- Hand ring that turns a camera's front lens cell and shows the distance set.
- Datum: the ring's rear face, forward positive.
- Lens cell: rim 19.95 mm across, from 0.1 to 3.6. It is screwed to infinity first; this part is then fixed to it at that angle.
- A fixed nut lies 0.2 mm behind the datum, 0.12 at infinity.
- Fixed pointer: 1.6 mm wide, inner face at 13.1 mm radius, reaching forward to 3.4. It must also limit the turn to 348°.
- Scale: 348° from infinity to 1 m, the angle going with 1/distance. Marks at infinity, 10, 6, 4, 3, 2, 1.5, 1.2 and 1 m.
- Fingers push with up to 10 N at the rim.
- Sweat, dust, cold hands.
- 20,000 a year.

The ring must be free to take any angle on the cell, so it is plain-bored to 20 mm and clamped by two M1.6 set screws, 87° apart and placed between distance marks. It is turned from C360 brass bar, milled and engraved before parting off, then drilled and chromed. Black paint is wiped into the marks and figures last, as bare engraving is faint on chrome.

At 25.4 mm outside it clears the pointer by 0.4 mm. The 2.7 mm wall gives the screws thread and holds a 1 mm stop pin in a 0.98 mm radial hole. The pin strikes either side of the pointer. Pin and pointer together take up about 12° of the circle, which leaves 348°. A 10 N push puts about 9.5 N on the pin, or 12 MPa in shear.

Nine shallow grooves, 0.12 mm deep, run from the rear face to 4.02 mm as distance marks, where the 0.4 mm bevel on the outer edge ends them. Round the front edge, 59 nicks 0.24 mm deep give grip; they start at 3.6 mm and run out in the same bevel, 0.54 mm long. The front is bevelled inward toward the glass.

Nine marks alike would not tell one distance from another, so each has its figure engraved beside it, 1.5 mm high (infinity 1 mm) and 0.12 mm deep, to be read from behind the camera. The figure starts 1 mm from the mark's middle, which is 0.2 mm clear of the pointer. Infinity has its figure on the side away from the stop pin; the others have theirs on the opposite side, at least 1 mm clear of the screws.

The pointer hides the mark beneath it. Nicks all round would begin only 0.1 to 0.6 mm beyond the pointer's tip and cut into the rest, so the 13 that would lie within 3.5° of a mark are left out. The set mark then shows for 0.5 to 1 mm.

The part in FreeCAD (millimetres):

```python
"""Focus ring."""

import FreeCAD as App
import Part
from FreeCAD import Vector
from math import atan2, cos, degrees, hypot, radians, sin


def polar(radius, angle):
    return radius * cos(radians(angle)), radius * sin(radians(angle))


DOWEL_FIT = 0.02
SCREW_D = 1.6
FOCUS_D = 25.4
FOCUS_L = 4.3
CELL_RIM_D = 20
FOCUS_SCREWS = (85, 172)
FOCUS_SCREW_Z = 2
FOCUS_TURN, FOCUS_SET, DISTANCES = 348, 57, (1000, 10, 6, 4, 3, 2, 1.5, 1.2, 1)  # metres
STOP_PIN_ANGLE = FOCUS_SET + 6
STOP_PIN_Z = 1.6
TICK_D, TICK_DEPTH, NICK_L = 1, 0.12, 0.7
TICK_ANGLES = [FOCUS_SET - FOCUS_TURN / metres for metres in DISTANCES]
TICKS = [polar((FOCUS_D + TICK_D) / 2 - TICK_DEPTH, a) for a in TICK_ANGLES]
NICK_CLEAR = 3.5  # degrees; no nick comes this near a mark
NICKS = [polar((FOCUS_D + TICK_D) / 2 - 2 * TICK_DEPTH, a) for a in range(0, 360, 5)
         if all(abs((a - tick + 180) % 360 - 180) > NICK_CLEAR for tick in TICK_ANGLES)]
FIGURES = ("∞", "10", "6", "4", "3", "2", "1.5", "1.2", "1")
FIGURE_PLACES = (-1.75, *[1.45] * 8)  # along the rim from the mark to the first character's middle; infinity's keeps off the stop pin
FIGURE_Z, FIGURE_PITCH, STROKE_W = 1.6, 0.85, 0.2
STROKES = {  # the engraving cutter's path (across, up) from the middle of each character's foot
    "∞": [(-0.6, 0.5), (-0.6, 0.8), (-0.35, 1), (0.35, 0.3), (0.6, 0.5), (0.6, 0.8), (0.35, 1), (-0.35, 0.3), (-0.6, 0.5)],
    "0": [(-0.35, 0), (-0.35, 1.3), (0.35, 1.3), (0.35, 0), (-0.35, 0)],
    "1": [(-0.3, 0.95), (0, 1.25), (0, 0)],
    "2": [(-0.35, 1.3), (0.35, 1.3), (0.35, 0.65), (-0.35, 0.65), (-0.35, 0), (0.35, 0)],
    "3": [(-0.35, 1.3), (0.35, 1.3), (0.35, 0.65), (-0.15, 0.65), (0.35, 0.65), (0.35, 0), (-0.35, 0)],
    "4": [(0.25, 0), (0.25, 1.25), (-0.3, 0.4), (0.35, 0.4)],
    "5": [(0.35, 1.3), (-0.35, 1.3), (-0.35, 0.65), (0.35, 0.65), (0.35, 0), (-0.35, 0)],
    "6": [(0.35, 1.3), (-0.35, 1.3), (-0.35, 0), (0.35, 0), (0.35, 0.65), (-0.35, 0.65)],
    ".": [(-0.15, 0), (-0.15, 0.1)],
}
DOWEL_D = 1


def turned(*profile):
    """A round piece from its half section (diameter, z)."""
    points = [Vector(d / 2, 0, z) for d, z in profile]
    section = Part.Face(Part.makePolygon(points + points[:1]))
    return section.revolve(Vector(0, 0, 0), Vector(0, 0, 1), 360)


def focus_ring_body():
    return turned((CELL_RIM_D, 0), (FOCUS_D, 0), (FOCUS_D, FOCUS_L - 0.4), (FOCUS_D - 0.8, FOCUS_L), (22, FOCUS_L), (CELL_RIM_D, FOCUS_L - 0.6))


def stroke(a, b):
    """One straight cut of a figure, on the rim at angle 0 and as deep as the marks; the cutter rounds its ends."""
    across, up = b[0] - a[0], b[1] - a[1]
    length = hypot(across, up) + STROKE_W
    middle = Vector(FOCUS_D / 2 - TICK_DEPTH, (a[0] + b[0]) / 2, FIGURE_Z + (a[1] + b[1]) / 2)
    bar = Part.makeBox(1, length, STROKE_W, Vector(0, -length / 2, -STROKE_W / 2))
    return bar.rotated(Vector(0, 0, 0), Vector(1, 0, 0), degrees(atan2(up, across))).translated(middle)


ticks = [Part.makeCylinder(TICK_D / 2, FOCUS_L, Vector(x, y, 0)) for x, y in TICKS]
nicks = [Part.makeCylinder(TICK_D / 2, NICK_L, Vector(x, y, FOCUS_L - NICK_L)) for x, y in NICKS]

ring = focus_ring_body().cut(ticks).cut(nicks)  # as wide as the 1 mm cutter leaves them
for tick, figure, place in zip(TICK_ANGLES, FIGURES, FIGURE_PLACES):
    for n, character in enumerate(figure):
        turn = tick + (place + n * FIGURE_PITCH) / radians(FOCUS_D / 2)
        path = STROKES[character]
        for a, b in zip(path, path[1:]):
            ring = ring.cut(stroke(a, b).rotated(Vector(0, 0, 0), Vector(0, 0, 1), turn))
for diameter, angle, z in ((DOWEL_D - DOWEL_FIT, STOP_PIN_ANGLE, STOP_PIN_Z), *[(SCREW_D, a, FOCUS_SCREW_Z) for a in FOCUS_SCREWS]):
    hole = Part.makeCylinder(diameter / 2, FOCUS_D, Vector(0, 0, z), Vector(1, 0, 0))
    ring = ring.cut(hole.rotated(Vector(0, 0, 0), Vector(0, 0, 1), angle))

result = ring.removeSplitter()
Part.show(result)
```
